- Job: lower floor of a four-rotor drone's body; it ties four arms together and takes battery current to the speed controller.
- Datum: body centre, x left, y to the tail, in mm.
- Arms, M3, mirrored in x: (53.1, -59.9), (46.8, -73.5), (38.2, -61.2), (42.8, 84.9), (47.9, 70.8), (33.1, 73.4). Keys 3.6 wide, 1.4 high run 10 inward from (55.4, -69.2) and (51, 79.9); arms slide out sideways.
- M3 standoffs: (±14, -96); 30.5 square round (0, -40); (7.5, ±14); (-31.5, ±14).
- Battery socket: two pins 10.9 apart at (35.5, 102). Controller: two leads 12 apart at (0, -65).
- Pack: 43 wide, from y -3 to 132, held by a 16 mm strap at y 62 and pulled out by hand. Its stop has 3.6 mm pegs at (±15, -8).
- Load: 360 N in the plane from one arm; 82 A, 91 A for an instant.
- Damp air. 10 a year.

The plate must carry both force and current, so I make it a circuit board: four copper layers in 1.6 mm FR4. Battery plus lies in the two inner layers, between outer layers of minus, so a scratch doesn't bare it. Varnish keeps out the damp. The plus layers end 1 mm short of every unplated hole, slot and edge. If they ran up to the holes, a screw could touch plus in its hole and minus under its head, and short the pack. The program draws no copper, so its heading gives this rule for the layout.

An arm's 360 N shared by three screws is 120 N each. On 3 x 1.6 mm of laminate that is 25 MPa of bearing pressure, which is low for glass laminate.

The outline follows the load: an ear under each arm root, joined by a waist 80 mm wide. The key slots are 4 mm wide and open at the edge, so an arm slides out without lifting the plate. Outline corners have a 4 mm radius.

Two slots of 19 x 3 mm pass the strap close to the pack's sides. A notch 32 mm wide in the tail lets a thumb reach the pack from below. The current enters and leaves through pairs of plated holes, 3.8 and 3.75 mm.

CAD program (CadQuery, mm):

```python
"""Bottom plate. Also the board that spreads the battery's current.

Copper layout: the plus layers end 1 mm short of every unplated hole, slot and edge.
"""

import cadquery as cq

ROTOR_X, ROTOR_Y = 175, 125
FRONT_SWEEP, REAR_SWEEP = 25, 20
PLATE_T = 1.6
PAD_Z = 100
M3_CLEAR = 3.4
ARM_L = 156
ROOT_L = 24
ROOT_W = 26
ROOT_X = ROOT_L - ARM_L
ROOT_INSERTS = [(-138, 7.5), (-138, -7.5), (-151, 0)]
KEY_L = 10
KEY_W = 3.6
KEY_PLAY = 0.2
BOTTOM_HALF_W = 40
TAIL_Y = 120
BOTTOM_NOSE_Y = -102
BOTTOM_OUTLINE = [(22, BOTTOM_NOSE_Y), (30, -84)], [(BOTTOM_HALF_W, -44), (BOTTOM_HALF_W, 54)], [(48, TAIL_Y)]
PLATE_R = 4
NOSE_POSTS = [(14, -96), (-14, -96)]
THUMB_NOTCH_X, THUMB_NOTCH = -3, (32, 44)  # in the tail, under the pack
FLOW_HOLES = [(x, y) for x in (7.5, -31.5) for y in (14, -14)]
STACK_Y, STACK_HOLES = -40, [(x, y) for x in (15.25, -15.25) for y in (15.25, -15.25)]  # 30.5 flight stack
BATTERY_SIZE = (43, 135, 26)
STOP_Y = -5
STOP_PEGS = [(15, -3), (-15, -3)]
PEG_HOLE = 4
STRAP_Y = 62
STRAP_T = 1.2
STRAP_SLOT = (3, 19)
XT90_AT = (35.5, 102)
XT90_PITCH = 10.9
ESC_FEED = (0, STACK_Y - 25)
ESC_FEED_PITCH = 12
ESC_FEED_HOLE = 3.75
XT90_HOLE = 3.8
ARMS = [cq.Location((x, y, PAD_Z), (0, 0, 1), angle) for x, y, angle in (
    (ROTOR_X, -ROTOR_Y, -FRONT_SWEEP), (-ROTOR_X, -ROTOR_Y, 180 + FRONT_SWEEP),
    (-ROTOR_X, ROTOR_Y, 180 - REAR_SWEEP), (ROTOR_X, ROTOR_Y, REAR_SWEEP))]


def spot(place, x, y, z=0):
    """A point of a placed piece, in the craft's frame."""
    return (place * cq.Location((x, y, z))).toTuple()[0]


def shifted(points, x=0, y=0):
    return [(a + x, b + y) for a, b in points]


def pair(at, pitch):
    """Two points side by side, centred on a point."""
    return shifted([(-pitch / 2, 0), (pitch / 2, 0)], *at)


def plate_outline(nose, waist, tail):
    """Both halves, with an ear under each arm's root."""
    front, rear = ([spot(arm, ROOT_X - KEY_PLAY, s * ROOT_W / 2)[:2] for s in (-1, 1)] for arm in (ARMS[0], ARMS[3]))
    half = [*nose, *front, *waist, *rear, *tail]
    return [*half, *[(-x, y) for x, y in reversed(half)]]


ARM_SCREWS = [spot(arm, x, y)[:2] for arm in ARMS for x, y in ROOT_INSERTS]
STACK_POSTS = shifted(STACK_HOLES, y=STACK_Y)
KEY_SLOTS = [cq.Location((0, 0, -PAD_Z)) * arm * cq.Location((ROOT_X, 0, 0)) for arm in ARMS]  # open, so that an arm slides out between the plates
PEG_HOLES = shifted(STOP_PEGS, y=STOP_Y)
BOTTOM_HOLES = [*ARM_SCREWS, *NOSE_POSTS, *STACK_POSTS, *FLOW_HOLES]

thumb_notch = (
    cq.Workplane("XY", origin=(THUMB_NOTCH_X, TAIL_Y, 0))
    .rect(*THUMB_NOTCH)
    .extrude(PLATE_T)
    .edges("|Z")
    .fillet(5)
)

plate = (
    cq.Workplane("XY")
    .polyline(plate_outline(*BOTTOM_OUTLINE))
    .close()
    .extrude(PLATE_T)
    .edges("|Z")
    .fillet(PLATE_R)
    .cut(thumb_notch)
    .pushPoints(KEY_SLOTS)
    .slot2D(2 * (KEY_L + 1), KEY_W + 2 * KEY_PLAY)
    .cutBlind(PLATE_T)
    .pushPoints(PEG_HOLES)
    .circle(PEG_HOLE / 2)
    .cutBlind(PLATE_T)
    .pushPoints(pair((0, STRAP_Y), BATTERY_SIZE[0] + STRAP_T))
    .slot2D(STRAP_SLOT[1], STRAP_SLOT[0], 90)
    .cutBlind(PLATE_T)
    .pushPoints(BOTTOM_HOLES)
    .circle(M3_CLEAR / 2)
    .cutBlind(PLATE_T)
)
for at, pitch, d in ((XT90_AT, XT90_PITCH, XT90_HOLE), (ESC_FEED, ESC_FEED_PITCH, ESC_FEED_HOLE)):  # plated holes of the main current
    plate = plate.pushPoints(pair(at, pitch)).circle(d / 2).cutBlind(PLATE_T)

result = plate
```
